- Closes and seals a rotor at 15,000 rpm; stress under a third of yield. Heights are from the rotor's rim ledge.
- Rim: ledge 170 mm across at 0, carrying a stretched O-ring of about 1.97 mm cord, 167 mm mean diameter. Inside it, a 45° seat runs from 165.8 mm across at 2.2 mm to 164.2 mm at 3.0 mm, to centre and stop the lid.
- Tube caps: up to 6.1 mm high, outside 59 mm radius.
- Knob: 29.8 mm neck through the middle, sealed by a 29.5 × 1.5 O-ring. A 36 mm washer presses down at 9.5 mm with about 430 N. A 34 mm ring on the neck lifts the lid from below, at 5.5 mm. Fingers need room round the 54 mm grip.
- Bowl: 195 mm across.
- Steam at 121 °C, ethanol. 1,500 a year, from a shop without face-grooving tools.

A free ring 175 mm across sees ρv² = 2,700 × 137² = 51 MPa at this speed. Aluminium 6061-T6 allows 92 MPa, so the stronger grades aren't needed.

The lid is turned from a sawn disc. Cone, seal step and centre bore share one chucking, so the knob's neck runs true to the seal. The ring-shaped hollow is milled, since the lathe can't groove a face.

The 45° cone lands metal on metal and sets the step 1.6 mm above the ledge, squeezing the O-ring about 19%. A 170.2 mm wall round the step holds the ring in against spin.

The top is 2 mm thick and clears the caps by 5 mm. The centre is dished to meet the washer at 9.5 mm and opens to about 110 mm for fingers. There the wall is 4 mm, which leaves 1 mm on each side of the 2 mm O-ring groove in the 30 mm bore.

CAD program (OpenSCAD, mm):

```openscad
// Lid. z = 0 is the end of its skirt, level with the rotor's rim ledge when the lid has landed.

$fn = 360;

EDGE = 0.4;  // edge break
LEDGE_Z = 17;  // above the rotor's underside, as is SPIGOT_Z; the rim O-ring lies here
SPIGOT_D = 165.8;
SPIGOT_Z = 20;
SPIGOT_CONE = 0.8;  // 45 degrees; the lid lands on it and is centred by it
LID_D = 175;
LID_H = 13;
LID_EDGE_R = 6;
LID_WALL = 2;
DISH_D = 110;
DISH_FLOOR_D = 90;
DISH_DEPTH = 3.5;
DISH_BLEND = 5;
DISH_WALL = 4;
BELLY_D = 80;  // flat underside of the dish
CEILING_D = 112;
SKIRT_BORE = 164;
SKIRT_R = 3;
SPIGOT_PLAY = 0.2;
RIM_GLAND = 1.6;  // over the ledge when the lid has landed: the O-ring is squeezed 19 %, as a face seal
RIM_GLAND_D = 170.2;  // holds the O-ring in at speed
LID_BORE = 30;
NECK_GLAND = 1.25;  // 16 % squeeze
NECK_GLAND_W = 2;
NECK_PLAY = 0.2;
DOVETAIL_Z = SPIGOT_Z - SPIGOT_CONE;
SKIRT_PILOT_D = SPIGOT_D + SPIGOT_PLAY;
SKIRT_CONE_Z = DOVETAIL_Z - LEDGE_Z - SPIGOT_PLAY / 2;
SKIRT_CONE_H = (SKIRT_PILOT_D - SKIRT_BORE) / 2;
NECK_D = LID_BORE - NECK_PLAY;
DISH_Z = LID_H - DISH_DEPTH;
BELLY_Z = DISH_Z - DISH_WALL;
NECK_GROOVE_D = NECK_D + 2 * NECK_GLAND;
NECK_RING_Z = DISH_Z - DISH_WALL / 2;

ARC_STEPS = 16;  // segments per fillet
eps = 0.01;

ceiling = LID_H - LID_WALL;

function unit(v) = v / norm(v);

// The corner p between unit directions u and v, cut back by c along both sides.
function chamfered(p, u, v, c) = [p + c * u, p + c * v];

// The corner p between unit directions u and v, rounded with radius r.
function filleted(p, u, v, r) =
    let (
        half = acos(u * v) / 2,
        centre = p + unit(u + v) * r / sin(half),
        from = p + u * r / tan(half) - centre,
        start = atan2(from.y, from.x),
        sweep = (cross(u, v) > 0 ? -1 : 1) * (180 - 2 * half)
    )
    [for (i = [0:ARC_STEPS])
        let (a = start + sweep * i / ARC_STEPS)
        centre + r * [cos(a), sin(a)]];

// Corners are [x, z], [x, z, fillet] or [x, z, 0, chamfer].
function outline(corners) =
    let (n = len(corners), pts = [for (c = corners) [c[0], c[1]]])
    [for (i = [0:n - 1])
        let (
            c = corners[i],
            p = pts[i],
            u = unit(pts[(i + n - 1) % n] - p),
            v = unit(pts[(i + 1) % n] - p)
        )
        each len(c) == 2 ? [p]
            : len(c) == 3 ? filleted(p, u, v, c[2])
            : chamfered(p, u, v, c[3])];

// The section of a square ring groove, from z upward.
module groove(inner_d, outer_d, z, width) {
    translate([inner_d / 2 - eps, z])
        square([(outer_d - inner_d) / 2 + eps, width]);
}

module lid() {
    rotate_extrude()
        difference() {
            // Inside the skirt: the cone that lands on the spigot, and the step that presses the rim O-ring
            polygon(outline([
                [LID_BORE / 2, BELLY_Z, 0, EDGE],
                [BELLY_D / 2, BELLY_Z],
                [CEILING_D / 2, ceiling, SKIRT_R],
                [SKIRT_BORE / 2, ceiling, SKIRT_R],
                [SKIRT_BORE / 2, SKIRT_CONE_Z + SKIRT_CONE_H],
                [SKIRT_PILOT_D / 2, SKIRT_CONE_Z],
                [SKIRT_PILOT_D / 2, RIM_GLAND, 0, EDGE / 2],
                [RIM_GLAND_D / 2, RIM_GLAND],
                [RIM_GLAND_D / 2, 0, 0, EDGE / 2],
                [LID_D / 2, 0, 0, EDGE],
                [LID_D / 2, LID_H, LID_EDGE_R],
                [DISH_D / 2, LID_H, DISH_BLEND],
                [DISH_FLOOR_D / 2, DISH_Z, DISH_BLEND],
                [LID_BORE / 2, DISH_Z, 0, EDGE]
            ]));
            // Groove for the knob's O-ring
            groove(LID_BORE, NECK_GROOVE_D, NECK_RING_Z - NECK_GLAND_W / 2, NECK_GLAND_W);
        }
}

lid();
```
